At each side of a plug-in card's front there is an opening ahead of a short steel side wall. A springy earth contact is needed there, reaching out to the wall of the metal bay that the card slides into.

Take the side wall's front edge as datum, in mm:

- The wall is 0.8 thick and runs 6.6 back from the datum. Its inner face is free for mounting.
- A 2.4 rivet passes through it, 3.3 behind the datum.
- The bay's wall passes up to 0.8 outside the steel wall's outer face. It wipes the contact from back to front as the card goes in, and the other way as it comes out.
- Ahead, the front plate is 6.2 away.
- From the rivet's axis there is 3.2 of height above and 5.4 below.

The contact must not snag in either direction. The card has one on each side, so 40,000 a year are needed.

I use phosphor bronze strip, 0.05 mm thick and tinned, because it conducts well and bends far without much force. It is pierced and blanked, then formed on a multi-slide.

The rear part lies flat on the wall's inner face with a 2.5 mm hole for the rivet. It is 5.6 mm high, so 0.4 mm stays free above it. Just ahead of the wall's front edge the strip turns outwards at about 40°, rounds a crown of 1 mm inside radius and slopes back in.

Free, the crown stands 1.07 mm outside the wall's outer face. With the bay's wall 0.8 mm out it is still pressed in by about 0.27 mm. The rear slope meets the bay on the way in and the front slope guides it on the way out. The tip ends 0.4 mm inside the line of the wall's outer face, where nothing can catch it, and 0.8 mm short of the front plate.

The model, in FreeCAD:

```python
"""Side spring finger.

The steel wall's front edge, the brief's datum, lies at y = 4.4, and y grows to the rear.
x runs outwards from the wall's inner face; z is height from the rivet's axis.
"""

import math

import FreeCAD as App
import Part
from FreeCAD import Vector

REAR = 11
RIVET_Y = 7.7
RIVET_HOLE = 2.5
SIDE_FINGER_T, SIDE_FINGER_H = 0.05, 5.6  # thickness and height; the finger is drawn free, before the bay's wall presses it
SIDE_FINGER_LINE = [(-SIDE_FINGER_T / 2, REAR - 0.4), (-SIDE_FINGER_T / 2, 4.1, 0.3), (2.1, 1.6, 1), (0.4, -1)]


def bent(line, t):
    """Sheet of thickness t seen edge-on."""
    points = [Vector(p[0], p[1], 0) for p in line]
    directions = [(b - a).normalize() for a, b in zip(points, points[1:])]

    # centre line: its ends and the start, middle and end of its bends
    stations = [(points[0], directions[0])]
    for (x, y, r), before, after in zip(line[1:-1], directions, directions[1:]):
        corner = Vector(x, y, 0)
        half = before.getAngle(after) / 2
        run = (r + t / 2) * math.tan(half)
        inwards = (after - before).normalize()
        middle = corner + inwards * ((r + t / 2) * (1 / math.cos(half) - 1))
        stations += [
            (corner - before * run, before),
            (middle, (before + after).normalize()),
            (corner + after * run, after),
        ]
    stations.append((points[-1], directions[-1]))

    left = [p + Vector(-d.y, d.x, 0) * (t / 2) for p, d in stations]
    right = [p - Vector(-d.y, d.x, 0) * (t / 2) for p, d in stations]

    edges = []
    last = right[0]
    for side in (left, right[::-1]):
        edges.append(Part.LineSegment(last, side[0]).toShape())
        last = side[0]
        for start, middle, end in zip(side[1:-1:3], side[2:-1:3], side[3:-1:3]):
            edges.append(Part.LineSegment(last, start).toShape())
            edges.append(Part.Arc(start, middle, end).toShape())
            last = end
        edges.append(Part.LineSegment(last, side[-1]).toShape())
        last = side[-1]
    return Part.Face(Part.Wire(edges))


edge_on = bent(SIDE_FINGER_LINE, SIDE_FINGER_T)
finger = edge_on.translated(Vector(0, 0, -SIDE_FINGER_H / 2)).extrude(Vector(0, 0, SIDE_FINGER_H))
rivet_hole = Part.makeCylinder(RIVET_HOLE / 2, 1, Vector(0, RIVET_Y, 0), Vector(-1, 0, 0))

result = finger.cut(rivet_hole)
Part.show(result)
```
